This part closes the lower flank of a warehouse robot; 600 are needed a year. y runs along the flank from its middle, z up from the floor, x out from the robot's centre line.

- Six M5 threaded bosses end at x 310: y ±505 at z 143 and 47, y ±342 at z 143.
- Nothing may pass x 315, screw heads included.
- A safety scanner's axis is at x 295, y 0. It must see at least 83° to each side at z 46 to 47, and its lamp at z 73 must be visible. Its head, 26 mm wide, comes out to x 313 and ends at z 84; lower down, at z 44, its optics hood reaches x 308.6. Below it the wall, with its outer face at x 304, is solid from z 30 to 38.
- The scanner's two screws, heads 7 mm, are at y ±20, z 97, and must come out with this part in place.
- Lifting hooks enter 30 x 46 mm wall openings at y ±370, z 122.
- A hatch cover fills y ±200 from z 109 up.
- Beyond y ±320 an upper shell starts at z 160, with its inner face at x 313.5; leave no open gap below it.
- Beyond y ±556, everything below z 99 stays open for corner scanners. Covers start at y ±574 above that.
- At least 20 mm floor clearance.

Everything this cover meets lies in one plane, so it stays a flat sheet: 2 mm DC01, laser-cut and powder coated, with no fold and no tool. On its bosses the outer face is at x 312, and low button heads stay inside 315.

The scanner's view sets the long slit. Its axis is 17 mm behind the outer face, so 160 mm to each side gives atan(160 / 17) = 84°. The slit is only 5 mm high, z 44 to 49, which leaves most of the sheet whole; a shorter window above it shows the lamp and lets the scanner's head through, with 3 mm left over the head. Two 9 mm holes let the scanner's screw heads through. The hook slots repeat the wall's openings.

The top edge stands at z 166, 6 mm up behind the shell, and drops to z 107 under the hatch cover. The ends are stepped: y 554 below z 99, to keep the corner scanners' view open, and 573.5 above. The lower edge is 26 mm above the floor.

On its screws alone, the middle is too limp. No boss holds it between y ±342, and below the slit its inner face is only 1.4 mm from the scanner's optics hood. Even without its openings and with clamped ends, the 81 mm high sheet bends 10 x 684³ / (192 x 210,000 x 54) = 1.5 mm under a push of 10 N, and touches the hood. So a rubber strip 6 mm thick and 6 mm high is glued to its back at z 31 to 37 from y -150 to 150, where it fills the gap to the wall and bears on it.

The strip is solid rubber of 60 Shore A, with a modulus of at least 3 N/mm². Even if only 20 mm of its length takes the 10 N, it gives 10 x 6 / (3 x 20 x 6) = 0.17 mm. A push at the slit's edge, 10 mm above the strip's middle, also twists the 18 mm high band below the slit, by 10 x 10 x 320 / (4 x 80,000 x 48) = 0.002 rad, which adds 0.02 mm there. The hood stays clear. Above the window the sheet still gives, but there it has the wall behind it, not the hood.

The strip is bought by the metre, 180 m a year, and goes on after the coating. The program draws the steel sheet alone.

The model, in CadQuery:

```python
"""Skirt: the steel sheet alone. A bought rubber strip, 6 x 6, is glued to its back at z 31 to 37, from y -150 to 150."""

import cadquery as cq

SHELL_FOOT = 160
COVER_T, COVER_X = 2, 312
SKIRT_Z = (26, 166)
SKIRT_END_Y = 573.5
SLOT_TOP = 99
RECESS_TIP, RECESS_HALF, RECESS_FOOT = 305, 205, 107
WINDOW_HALF, WINDOW_Z, SLIT_HALF, SLIT_H = 122, (44, 87), 160, 5
HOOK_Y, HOOK_Z, HOOK_W, HOOK_H = 370, 122, 30, 46
SKIRT_SCREWS = [(s * y, z) for s in (-1, 1) for y, z in ((505, 143), (505, 47), (342, 143))]
LIDAR_SCREWS = [(-20, 97), (20, 97)]
END_Y = 554
CLEAR = {3: 3.4, 4: 4.5, 5: 5.5, 6: 6.6, 8: 9, 10: 11}


def holes(plane, spots, d, depth):
    """Holes that go in from a face, against its normal."""
    return cq.Workplane(plane).pushPoints(spots).circle(d / 2).extrude(-depth)


def outline(plane, points, depth):
    """A polygon; a third number on a point is that corner's own radius."""
    body = cq.Workplane(plane).polyline([p[:2] for p in points]).close().extrude(-depth)
    for x, y, *radius in points:
        if radius:
            corner = plane.toWorldCoords((x, y, -depth / 2)).toTuple()
            body = body.edges("|X").edges(cq.selectors.NearestToPointSelector(corner)).fillet(radius[0])
    return body


def windows(plane, spots, size, radius, depth):
    return cq.Workplane(plane).pushPoints(spots).rect(*size).extrude(-depth).edges("|X").fillet(radius)


whole = lambda side: [*side, *[(-p[0], *p[1:]) for p in side[::-1]]]


def make_skirt():
    face = cq.Plane.named("YZ", origin=(COVER_X, 0, 0))
    half = [(END_Y, SKIRT_Z[0], 2), (END_Y, SLOT_TOP, 2), (SKIRT_END_Y, SLOT_TOP), (SKIRT_END_Y, SKIRT_Z[1]), (RECESS_TIP, SKIRT_Z[1]), (RECESS_TIP, SHELL_FOOT), (RECESS_HALF, RECESS_FOOT, 10)]
    window = [(SLIT_HALF, WINDOW_Z[0]), (SLIT_HALF, WINDOW_Z[0] + SLIT_H), (WINDOW_HALF, WINDOW_Z[0] + SLIT_H, 2), (WINDOW_HALF, WINDOW_Z[1], 4)]
    return (
        outline(face, whole(half), COVER_T)
        .cut(outline(face, whole(window), COVER_T))
        .cut(windows(face, [(-HOOK_Y, HOOK_Z), (HOOK_Y, HOOK_Z)], (HOOK_W, HOOK_H), 10, COVER_T))
        .cut(holes(face, SKIRT_SCREWS, CLEAR[5], COVER_T))
        .cut(holes(face, LIDAR_SCREWS, 9, COVER_T))
    )


result = make_skirt()
```
